- What it does: gives a fingertip something to pull on a small wire handle, and joins the wire's two ends.
- Wire: 0.9 mm spring steel. The ends meet 0.2 apart at the middle of a straight stretch 10.6 long; bends follow at both sides.
- Resting place: with the handle shut, the wire's axis lies 1.0 above a flat metal surface. A pip of 0.3 radius stands on that surface, its centre 0.85 ahead of the axis. The grip snaps over it with about 5 N at each use. Behind the axis by 0.8, a step rises 0.4 from the surface.
- It goes on after the wire is bent, so it can't be threaded on.
- Users should find it by colour.
- 0 to 70 °C; 200,000 a year.

It must slide over a metal pip for years and open once to clip on, so I use acetal, coloured blue. One constant section lets it be extruded and cut to length.

- The outside is 2.0 across, so it rests on the surface with the axis 1.0 up, and against the pip. The step's edge lies 0.8 behind the axis and 0.6 below it, which is 1.0 away, so the grip just meets it and can't be thicker there.
- The bore is 0.86 on 0.9 wire, which grips both ends.
- A 0.70 slit along one side lets it clip on sideways and is too narrow for the wire to fall out.
- It is 10.5 long and fills the straight stretch without riding up the bends.

The slit has to open by 0.2 once. That strains the back by an estimated 7.6%, close to what acetal bears, so clipping on needs a trial.

The model, in FreeCAD:

```python
"""Grip."""

import FreeCAD as App
import Part
from FreeCAD import Vector

WIRE_D = 0.9
GRIP_D, GRIP_L = 2.0, 10.5
GRIP_BORE, GRIP_SLIT = WIRE_D - 0.04, WIRE_D - 0.2

slit = Part.makeBox(GRIP_L, GRIP_D, GRIP_SLIT, Vector(-GRIP_L / 2, 0, -GRIP_SLIT / 2))

# Tube along X, turned so that its seam lies in the slit
outer = Part.makeCylinder(GRIP_D / 2, GRIP_L)
bore = Part.makeCylinder(GRIP_BORE / 2, GRIP_L)
tube = outer.cut(bore)
tube.Placement = App.Placement(
    Vector(-GRIP_L / 2, 0, 0), App.Rotation(Vector(1, 1, 1), 120)
)

grip = tube.cut(slit)

result = grip
Part.show(result)
```
